A centrifuge lid is held shut by a hook that swings sideways into this part. Heights are from the lid's rim plane, with the lid pressed fully home. The hook's tooth is 2 mm thick from front to back and reaches 3 mm into the part from the left. Its catching face is 13.4 mm below the rim and its top 8.2 mm below. The lid must be able to rise 0.6 mm before the tooth holds it. On the way down the part passes a slot that narrows to 5.3 mm wide and 12.4 mm from front to back, and pushes the hook aside. Its upper end is moulded into the lid's plastic front, which slopes backward as it rises. A hand may pull the locked lid so that the tooth bears 150 N. Blood and ethanol can reach it. 3,000 a year.

Spilled blood and a rubbing hook rule out plated steel, whose coating would wear through. I cut the part from 4 mm stainless 304 by laser; it is flat and needs no bending.

It is 10 mm wide, so it clears the slot by 0.6 mm on its faces and 1.2 mm at its edges. It hangs 17 mm below the rim. The eye is 4 × 9 mm, with 1 mm free on each side of the tooth, and its lower edge lies 14 mm below the rim, which gives the 0.6 mm of rise.

Beside the eye 2 × 3 × 4 mm = 24 mm² remains, so 150 N gives 6 MPa. The 3 mm sill under the tooth, as a simply supported beam over 4 mm, sees about 25 MPa.

Above the rim a 4 mm hole lets the lid's plastic key through. The top is cut on a slant to stay within the sloping front.

CAD program (build123d, mm):

```python
"""Striker, drawn flat: x runs from front to back, and y up from its lower end, 17 mm below the lid's rim."""

from build123d import *

STRIKER_W = 10
STRIKER_T = 4
CUT = Mode.SUBTRACT


def outline(*corners):
    """A face through corners (x, y) or (x, y, radius)."""
    with BuildSketch() as sketch:
        add(Face(Wire.make_polygon([c[:2] for c in corners])))
        for x, y, radius in (c for c in corners if len(c) == 3):
            fillet(sketch.vertices().sort_by_distance((x, y, 0))[0], radius)
    return sketch.face()


half = STRIKER_W / 2
with BuildPart() as striker:
    with BuildSketch():
        add(outline((-half, 0, 1.5), (half, 0, 1.5), (half, 41, 0.8), (half - 2, 41, 0.8), (-half, 23, 3)))
        with Locations((0, 7.5)):
            RectangleRounded(4, 9, 0.5, mode=CUT)
        with Locations((0, 23)):  # the plastic keys through it
            Circle(2, mode=CUT)
    extrude(amount=STRIKER_T)

result = striker.part
```
